Battery packs of 9.4 kg slide into a drone's metal box from the front, each on two rails. Design the rail; 800 a year.

- Datum: the box's middle, on the floor's top face; x points to the door.
- The flat floor runs from x = -130, where the rear bend begins, to the door at 136.
- M3 threads in the 3 mm floor at x = -114, -12 and 116.
- The pack is 266 mm long, with a flat hard plastic underside. There is 5 mm of height to spare under it.
- Across the box, one rail's middle lies 28 mm to one side of the pack's middle, and the other's 46 mm to the other side.
- A user pushes it home with one hand: 30 N at most.
- No screw may touch the pack.
- A hard landing loads each pack with 16 g.
- Dust and rain get in.

Acetal slides dry and takes up almost no water. At a friction of about 0.2, a 9.4 kg pack moves with roughly 20 N.

The rail is a sawn strip, 12 mm wide and 4 mm high, which leaves 1 mm of play over the pack. It runs from -128 to 135, almost the whole floor, so the pack is carried along its length. Both ends are ramped at 30 degrees, so the pack's edge climbs on and can't catch.

Three countersunk M3 screws hold it. Their seats are sunk so that the heads lie 1 mm below the sliding face and stay clear as the plastic wears.

In a landing the rail nearer the pack's middle carries the most, 46/74 of 1.48 kN. That is about 0.92 kN over 249 x 12 mm, or 0.31 MPa, which is nothing for acetal. The width is set by the countersinks instead: they leave 1.6 mm at each side.

CAD program (build123d, mm):

```python
"""Battery pad. A slippery rail, ramped at its ends; a pack slides on two of them with 20 N.

x and z are measured from the box's datum, but y = 0 is the rail's own middle."""

import math
from build123d import *

CLEAR = {2.5: 2.9, 3: 3.4, 4: 4.5, 5: 5.5, 6: 6.6, 8: 9}
PAD_W, PAD_H, PAD_FROM, PAD_TO, PAD_RAMP = 12, 4, -128, 135, 30  # the rails that the packs slide on
PAD_SCREWS = (-114, -12, 116)
PAD_SINK = 1
SIDE = Plane.XZ  # a sketch on it is (x, z), and its normal is -y


def sin(degrees):
    return math.sin(math.radians(degrees))


def tan(degrees):
    return math.tan(math.radians(degrees))


class Outline(BaseSketchObject):
    """A polygon whose corners are (x, y) or (x, y, radius)."""

    def __init__(self, corners, mode=Mode.ADD):
        points = [Vector(c[0], c[1]) for c in corners]
        turns = []
        for k, (corner, at) in enumerate(zip(corners, points)):
            if len(corner) < 3:
                turns.append((at, None, at))
                continue
            back, on = (points[k - 1] - at).normalized(), (points[(k + 1) % len(points)] - at).normalized()
            half, radius = back.get_angle(on) / 2, corner[2]
            leg = radius / tan(half)
            turns.append((at + back * leg, at + (back + on).normalized() * (radius / sin(half) - radius), at + on * leg))
        edges = []
        for (start, middle, end), (following, _, _) in zip(turns, turns[1:] + turns[:1]):
            if middle is not None:
                edges.append(Edge.make_three_point_arc(start, middle, end))
            if (following - end).length > 1e-6:
                edges.append(Edge.make_line(end, following))
        face = Face(Wire(edges))
        super().__init__(face if face.normal_at().Z > 0 else -face, 0, None, mode)


SUNK_HEAD = 6.72  # ISO 10642 M3


def at(places, piece):
    return [place * piece for place in places]


ramp, mouth = PAD_H / tan(PAD_RAMP), SUNK_HEAD / 2 + PAD_SINK
with BuildPart() as pad:
    with BuildSketch(SIDE):
        Outline([(PAD_FROM, 0), (PAD_TO, 0), (PAD_TO - ramp, PAD_H), (PAD_FROM + ramp, PAD_H)])
    extrude(amount=PAD_W / 2, both=True)
    with Locations([(x, 0, PAD_H) for x in PAD_SCREWS]):
        CounterSinkHole(CLEAR[3] / 2, mouth, counter_sink_angle=90)

result = pad.part
```
